Half a citrus fruit lies cut face down on this part, and a dome presses it from above with up to 4 kN. Juice must pass; seeds of 3 mm must not.

Heights are from the top of the ring below. Shut, the dome's inside is a cone of 48 degrees half angle with a round tip of 21 mm radius, highest at 41.3 mm. Its edge is 92 mm across, at 8.4 mm. Leave 4 mm for the rind.

Your part sits in a funnel cup, 106.4 mm across inside, whose edge is at 23.5 mm and 0.8 mm thick. Three dimples reach in to radius 52.2 mm at height 7 mm. The cup's shelf falls inward at 20 degrees, from 0.85 mm high at radius 50.5 mm. Iron supports it from radius 44 to 50 mm only.

It is lifted out by hand and washed after use. Make 20,000 a year.

The cone follows the dome at a distance of 4 mm, so its round tip has a 17 mm radius. Round its foot runs a level trough, then a wall that leans out by 3 degrees. The trough's outer bend stands on the shelf at radius 49.2 mm, over the iron.

Acid and washing ask for 304 stainless. I draw it from 1.2 mm sheet; the trough's strength at 4 kN is still to be tested.

Sixty holes of 2.5 mm in the cone hold back the seeds. They are pierced after drawing by six cams, each with ten parallel punches. Juice also leaves at the fruit's edge, so 42 slots, 2.5 mm wide and 3.4 mm long, drain the trough at its lowest line.

The wall ends in a rolled bead 113 mm across. It hoods the funnel's edge against drips, stiffens the rim and gives fingers a hold. The part is round, so it drops in any way about.

The model, in CadQuery:

```python
"""Strainer."""

from math import asin, cos, degrees, radians, sin, tan
import cadquery as cq

RING_TOP = 176
SHELF_R = 50.5
SHELF_SLOPE = 20
AXLE_X, AXLE_Z, CRANK, CRANK_ANGLE, LINK = 19.5, 361, 50, 7, 86
KNEE = (-CRANK * sin(radians(CRANK_ANGLE)), -CRANK * cos(radians(CRANK_ANGLE)))  # the link pins, from the axle
KNEE_X, KNEE_Z = AXLE_X + KNEE[0], AXLE_Z + KNEE[1]
LINK_ANGLE = degrees(asin(KNEE_X / LINK))
DOME_Z = KNEE_Z - LINK * cos(radians(LINK_ANGLE))
CONE_ANGLE, DOME_APEX = 48, 1.5  # half the outer cone's angle, and the height of its apex
DOME_DEPTH = 42
DOME_WALL = 2.5
DOME_TIP_R = 21
FRUIT_GAP = 4
CUP_D = 108
CUP_T = 0.8
RIM_D, RIM_TOP, BEAD_R, BEAD_ANGLE, PINCH_R = 113, 26, 2, 170, 0.7  # the bead hoods the funnel's edge, and is pinch trimmed
STRAINER_T, STRAINER_BEND, WALL_LEAN = 1.2, 3, 3
HOLE_D, HOLE_ROWS, CAMS, CAM_TILT = 2.5, (13, 21, 29, 37), 6, 32  # the rows' radii; each cam of the die carries 1, 2, 3 and 4 parallel punches
SLOTS, SLOT_FROM, SLOT_TO, SLOT_R = 42, 45.7, 49.1, 1  # in the trough, outside the dome; the shelf falls away under them
STRAINER_INSIDE, STRAINER_DROP = DOME_WALL + FRUIT_GAP + STRAINER_T / 2, DOME_Z - RING_TOP


def on_cone(inside, r):
    """The point at radius r of the cone that lies so far inside the dome's outer one, from the dome's pin."""
    return r, DOME_APEX - inside / sin(radians(CONE_ANGLE)) - r / tan(radians(CONE_ANGLE))


def on_shelf(above, r):
    """The point at radius r of the cone that lies so far above the ring's dished top."""
    return r, above / cos(radians(SHELF_SLOPE)) + (r - SHELF_R) * tan(radians(SHELF_SLOPE))


def polar(centre, r, angle):
    """The point at this distance and angle from a centre."""
    return centre[0] + r * cos(radians(angle)), centre[1] + r * sin(radians(angle))


def strainer_arcs():
    """The arcs in the middle of the sheet: tip, the two bends of a level trough whose outer bend stands on the funnel's shelf, bead, and pinch before it is trimmed.

    Each is a centre, a radius, and the angles it runs from and to."""
    half, lean = STRAINER_T / 2, radians(WALL_LEAN)
    tip_r = DOME_TIP_R + DOME_WALL - STRAINER_INSIDE
    tip = (0, on_cone(STRAINER_INSIDE + tip_r, 0)[1] + STRAINER_DROP)
    bead = (CUP_D / 2, RIM_TOP - half - BEAD_R)
    top = polar(bead, BEAD_R, 180 - WALL_LEAN)
    foot = top[0] - STRAINER_BEND / cos(lean) - top[1] * tan(lean)
    bend_z = on_shelf(CUP_T + half + STRAINER_BEND, foot)[1] / (1 - tan(lean) * tan(radians(SHELF_SLOPE)))
    outer = (foot + bend_z * tan(lean), bend_z)
    apex = on_cone(STRAINER_INSIDE - STRAINER_BEND, 0)[1] + STRAINER_DROP
    inner = ((apex - bend_z) * tan(radians(CONE_ANGLE)), bend_z)
    bead_end = 180 - BEAD_ANGLE
    pinch = polar(bead, BEAD_R + PINCH_R, bead_end)
    return [
        (tip, tip_r, 90, CONE_ANGLE),
        (inner, STRAINER_BEND, 180 + CONE_ANGLE, 270),
        (outer, STRAINER_BEND, 270, 360 - WALL_LEAN),
        (bead, BEAD_R, 180 - WALL_LEAN, bead_end),
        (pinch, PINCH_R, 180 + bead_end, 270),
    ]


def sheet_side(offset):
    """Three points on each arc of the sheet's face that lies so far above its middle."""
    side = []
    for centre, r, start, end in strainer_arcs():
        r += offset if end < start else -offset
        side.append([polar(centre, r, a) for a in (start, (start + end) / 2, end)])
    return side


def juice_holes():
    """Their places on the cone, with z along the way of their cam."""
    sector = [(r, (k - row / 2) * 360 / CAMS / (row + 1)) for row, r in enumerate(HOLE_ROWS) for k in range(row + 1)]
    places = [
        cq.Location((r * cos(radians(a)), r * sin(radians(a)), on_cone(STRAINER_INSIDE, r)[1] + STRAINER_DROP), (0, CAM_TILT, 0))
        for r, a in sector
    ]
    return [cq.Location((0, 0, 0), (0, 0, 1), k * 360 / CAMS) * place for k in range(CAMS) for place in places]


tip, inner, outer, bead, pinch = sheet_side(STRAINER_T / 2)
tip_under, inner_under, outer_under, bead_under, pinch_under = sheet_side(-STRAINER_T / 2)

strainer = (
    cq.Workplane("XZ")
    .moveTo(*tip[0])
    .threePointArc(tip[1], tip[2])
    .lineTo(*inner[0])
    .threePointArc(inner[1], inner[2])
    .lineTo(*outer[0])
    .threePointArc(outer[1], outer[2])
    .lineTo(*bead[0])
    .threePointArc(bead[1], bead[2])
    .threePointArc(pinch[1], pinch[2])
    .lineTo(*pinch_under[2])
    .threePointArc(pinch_under[1], pinch_under[0])
    .threePointArc(bead_under[1], bead_under[0])
    .lineTo(*outer_under[2])
    .threePointArc(outer_under[1], outer_under[0])
    .lineTo(*inner_under[2])
    .threePointArc(inner_under[1], inner_under[0])
    .lineTo(*tip_under[2])
    .threePointArc(tip_under[1], tip_under[0])
    .close()
    .revolve(360, (0, 0), (0, 1))
)
strainer = strainer.intersect(cq.Workplane("XY").cylinder(2 * DOME_DEPTH, RIM_D / 2))

holes = cq.Workplane("XY").pushPoints(juice_holes()).cylinder(3 * STRAINER_T, HOLE_D / 2, combine=False)
strainer = strainer.cut(holes)

slot = cq.Workplane("XY").box(SLOT_TO - SLOT_FROM, HOLE_D, 2 * RIM_TOP).edges("|Z").fillet(SLOT_R).val()
slots = (
    cq.Workplane("XY")
    .polarArray((SLOT_FROM + SLOT_TO) / 2, 0, 360, SLOTS)
    .eachpoint(lambda place: slot.moved(place))
)
strainer = strainer.cut(slots)

result = strainer
```
